A toy robot's right upper arm is made in two halves that meet on a flat plane; you have the rear one. It joins the shoulder to the forearm rigidly and leads two 0.8 mm wires down to the hand. It shows, and should look like metal.

Datum is the shoulder axis, "out" being from the robot's middle. The shoulder's outer face leans 15° downward at 60 mm out, 9 mm down. It is 1.3 mm thick and has a square hole there, 9.5 mm over its corners, two of which lie in our plane.

The elbow is 71.5 mm out, 36 mm down. The forearm points 45° forward of the arm and is split along its own length. Inside it, two ribs from 8.2 to 9.8 mm either side of the elbow have notches 8.7 mm across in the planes of both seams.

A 10 N pull on the hand brings about 0.8 N m to the shoulder. We build 100,000 a year.

The arm must be keyed at both ends and hollow between, so it is moulded in ABS as half a shell, 1.3 mm thick, cemented to its front half and sprayed silver. The glue faces stay bare.

At the top, a square neck of 9.4 mm over its corners fits the shoulder's hole and can't turn. A 13 mm flange behind the wall keeps it in. Outside, a dome 25 mm across covers the joint. The neck's own stress is 800/32 = 25 MPa, with its 4 mm wire hole taken off. The thin base of the dome round it is more doubtful and must be tested.

At the elbow a bar reaches 10.2 mm to each side of the middle, through both ribs. Its section has one 8.6 mm diagonal in this arm's seam and another in the forearm's, 45° away. Each mould therefore sees it from its widest line, without an undercut.

The keys alone aren't rigid. Flange and dome stand 1.65 mm apart, which leaves the shoulder's 1.3 mm wall 0.35 mm of play, and the bar can slide a little endways in its notches. So this half is also cemented to the shoulder's rear shell, and the front half to the forearm, with a cement that fills such gaps.

The wires enter through the neck and leave by a 3.4 mm hole at the lower end.

The part in CadQuery (millimetres):

```python
"""Right upper arm back."""

import math
import cadquery as cq

WALL = 1.3
SHELL_DRAFT, RIB_DRAFT = 2, 0.6
LINE_W, LINE_DEEP = 0.5, 0.35  # panel lines


def polar(radius, angle, x=0, y=0):
    return x + radius * math.cos(math.radians(angle)), y + radius * math.sin(math.radians(angle))


ELBOW_BEND = 45
ELBOW = (71.5, -36)
DELTOID, DELTOID_TILT, DELTOID_R, DELTOID_H = (60, -9), 15, 12.5, 7.3
DELTOID_LINE = ((57, -16.3), (60.3, -17))
ARM_WALL = 1.3
LIMB = (
    (-40.5, 68.5, 74.5, 3, 3, 0.58), (-37, 66, 77, 5.3, 5.3, 0.58), (-30, 64, 77.3, 6.3, 6.3, 0.58), (-22, 61, 75, 6.8, 6.8, 0.58),
    (-14, 60.3, 71.8, 6.5, 6.5, 0.58), (-7, 62, 68.8, 4.8, 4.8, 0.58), (-3.5, 62.6, 66.6, 3, 3, 0.58),
)  # fmt: skip
KEY, KEY_FLANGE, KEY_FLANGE_T, WIRE_WAY = 9.4, 13, 1.5, 4  # the square necks that the shoulder shells trap
ELBOW_BAR = 4.3
ELBOW_BAR_L = 10.2
FAR = 45  # further from a parting than any shell reaches


def slope(angle):
    return math.tan(math.radians(angle))


def between(rows, keys, key):
    """The row at key, on straight lines between the given ones."""
    i = min(max(sum(k <= key for k in keys), 1), len(keys) - 1)
    t = min(max((key - keys[i - 1]) / (keys[i] - keys[i - 1]), 0), 1)
    return [a + (b - a) * t for a, b in zip(rows[i - 1], rows[i])]


def strides(rows):
    return [math.hypot(b[0] - a[0], max(abs(v - u) for u, v in zip(a[1:5], b[1:5]))) for a, b in zip(rows, rows[1:])]


def faired(rows):
    """Many rows, on curves that pass through the given ones and never overshoot them."""
    steps = strides(rows)
    rates = [[(v - u) / h for u, v in zip(a, b)] for a, b, h in zip(rows, rows[1:], steps)]
    inner = [[2 * p * q / (p + q) if p * q > 0 else 0 for p, q in zip(a, b)] for a, b in zip(rates, rates[1:])]
    ways, fine = [rates[0], *inner, rates[-1]], []
    for k, h in enumerate(steps):
        for t in (i / 20 for i in range(20)):
            weights = (1 + 2 * t) * (1 - t) ** 2, t * (1 - t) ** 2 * h, t * t * (3 - 2 * t), t * t * (t - 1) * h
            columns = zip(rows[k], ways[k], rows[k + 1], ways[k + 1])
            fine.append([sum(w * v for w, v in zip(weights, column)) for column in columns])
    return [*fine, rows[-1]]


def stations(rows, inset):
    """Evenly spaced rows of the body that lies inset below the skin (above it, if negative)."""
    fine = faired(rows)
    ys, (first, last) = [r[0] for r in fine], (rows[0][0], rows[-1][0])
    ball = [polar(inset, 10 * k) for k in range(19)]
    low, high = (max, min) if inset > 0 else (min, max)
    moved = []
    for row in fine:
        y = row[0] + inset * (1 - 2 * (row[0] - first) / (last - first))
        near = [(between(fine, ys, y + dy), d) for dy, d in ball if first - 1e-6 <= y + dy <= last + 1e-6]
        sizes = [high(r[i] - d for r, d in near) for i in (2, 3, 4)]
        moved.append([y, low(r[1] + d for r, d in near), *sizes, row[5]])
    run = [0]
    for stride in strides(moved):
        run.append(run[-1] + stride)
    count = min(max(round(run[-1] / 4.5), 11), 26)
    return [between(moved, run, run[-1] * k / count) for k in range(count + 1)]


def arch(row, past, draft, lean):
    """The back half of a section, from x1 over to x0. It starts past the parting, and narrows and leans by its draft."""
    y, x0, x1, high, _, full = row
    middle, half = (x0 + x1) / 2, (x1 - x0) / 2
    narrow = min(draft * high, 0.3 * half)
    quarter = [(half, -past), (half - narrow * full, full * high), (full * (half - narrow), high)]
    poles = [*quarter, *((-x, z) for x, z in reversed(quarter))]
    p = [cq.Vector(middle + x, y + lean * z, -z) for x, z in poles]
    return cq.Edge.makeSpline(
        [p[0], (p[2] + p[3]) * 0.5, p[5]],
        tangents=[(p[1] - p[0]) * 3, (p[3] - p[2]) * 1.5, (p[5] - p[4]) * 3],
        parameters=[0, 1, 2],
        scale=False,
    )


def form(rows, inset=0):
    """A smooth solid through rows, with draft."""
    middle, span = (rows[0][0] + rows[-1][0]) / 2, (rows[-1][0] - rows[0][0]) / 2
    wires, draft = [], slope(SHELL_DRAFT)
    for row in stations(rows, inset):
        edge = arch(row, 0.5 + 0.07 * inset, draft, draft * (middle - row[0]) / span)
        wires.append(cq.Wire.assembleEdges([edge, cq.Edge.makeLine(edge.endPoint(), edge.startPoint())]))
    return cq.Workplane(obj=cq.Solid.makeLoft(wires))


def rod(start, end, d, side=1):
    """A round between two points in the parting plane."""
    way = cq.Vector(*end) - cq.Vector(*start)
    return cq.Workplane(cq.Plane(start, xDir=(0, 0, -side), normal=way)).circle(d / 2).extrude(way.Length)


def groove(line, z=0.3, wide=LINE_W):
    """The column for a panel line, from z outward."""
    (xa, ya), (xb, yb) = line
    long, wider = math.dist(*line), 2 * (FAR + z) * slope(RIB_DRAFT)
    plane = cq.Plane(((xa + xb) / 2, (ya + yb) / 2, z), xDir=(xb - xa, yb - ya, 0), normal=(0, 0, -1))
    return (
        cq.Workplane(plane)
        .rect(long, wide)
        .workplane(offset=FAR + z)
        .rect(long + wider, wide + wider)
        .loft(ruled=True)
    )


def collar(x0, x1, d):
    """A disc on the x axis, whose faces have draft to both sides of the parting."""
    lean = d * slope(RIB_DRAFT)
    wedge = [(x0, 0), (x0 + lean, -d), (x1 - lean, -d), (x1, 0), (x1 - lean, d), (x0 + lean, d)]
    slab = cq.Workplane("XZ").polyline(wedge).close().extrude(d, both=True)
    return slab.intersect(rod((x0 - 1, 0, 0), (x1 + 1, 0, 0), d))


def at_deltoid(shape):
    """x out of the shoulder's outer face"""
    return shape.rotate((0, 0, 0), (0, 0, 1), -DELTOID_TILT).translate((*DELTOID, 0))


def elbow_bar():
    """The section of the bar that keys the forearm: its diagonals lie in the two seams."""
    return [polar(size * ELBOW_BAR, turn + angle) for turn in (0, 180) for size, angle in ((1, 0), (0.72, 68), (1, 180 - ELBOW_BEND))]


def upper_arm_body(inset=0):
    dome = (
        cq.Workplane("XZ")
        .moveTo(DELTOID_H - inset, 0)
        .ellipseArc(DELTOID_H - 0.6 - inset, DELTOID_R - inset, 0, 90)
        .lineTo(-1, DELTOID_R - inset)
        .lineTo(-1, 0)
        .close()
        .revolve(360, (0, 0, 0), (1, 0, 0))
    )
    x, lean = 0.05 + inset, 15 * slope(RIB_DRAFT)
    inner = (
        cq.Workplane("XZ")
        .polyline([(-9, -15), (x + lean, -15), (x - lean, 15), (-9, 15)])
        .close()
        .extrude(20, both=True)
    )
    return at_deltoid(dome.cut(inner)).union(form(LIMB, inset))


def upper_arm_back():
    inside = -WALL - 0.3
    line = groove(DELTOID_LINE).cut(upper_arm_body(LINE_DEEP))
    key = cq.Workplane("YZ", origin=(inside - 0.5, 0, 0)).polygon(4, KEY).extrude(0.8 - (inside - 0.5))
    flange = collar(inside - KEY_FLANGE_T, inside, KEY_FLANGE)
    bar = cq.Workplane("YZ", origin=(*ELBOW, 0)).polyline(elbow_bar()).close().extrude(ELBOW_BAR_L, both=True)

    # The way for the wires: in at the neck, out at the elbow.
    neck = at_deltoid(rod((-5, 0, 0), (2.5, 0, 0), WIRE_WAY, -1))
    outlet = rod((ELBOW[0], ELBOW[1] - 1, 0), (ELBOW[0], LIMB[0][0] - 1, 0), WIRE_WAY - 0.6, -1)

    front = cq.Workplane("XY").box(600, 600, 2 * FAR, centered=(True, True, False))
    return (
        upper_arm_body()
        .cut(line)
        .union(at_deltoid(key))
        .union(at_deltoid(flange))
        .union(bar)
        .cut(upper_arm_body(ARM_WALL))
        .cut(neck)
        .cut(outlet)
        .cut(front)
    )


part = upper_arm_back()

result = part.mirror("YZ")
```
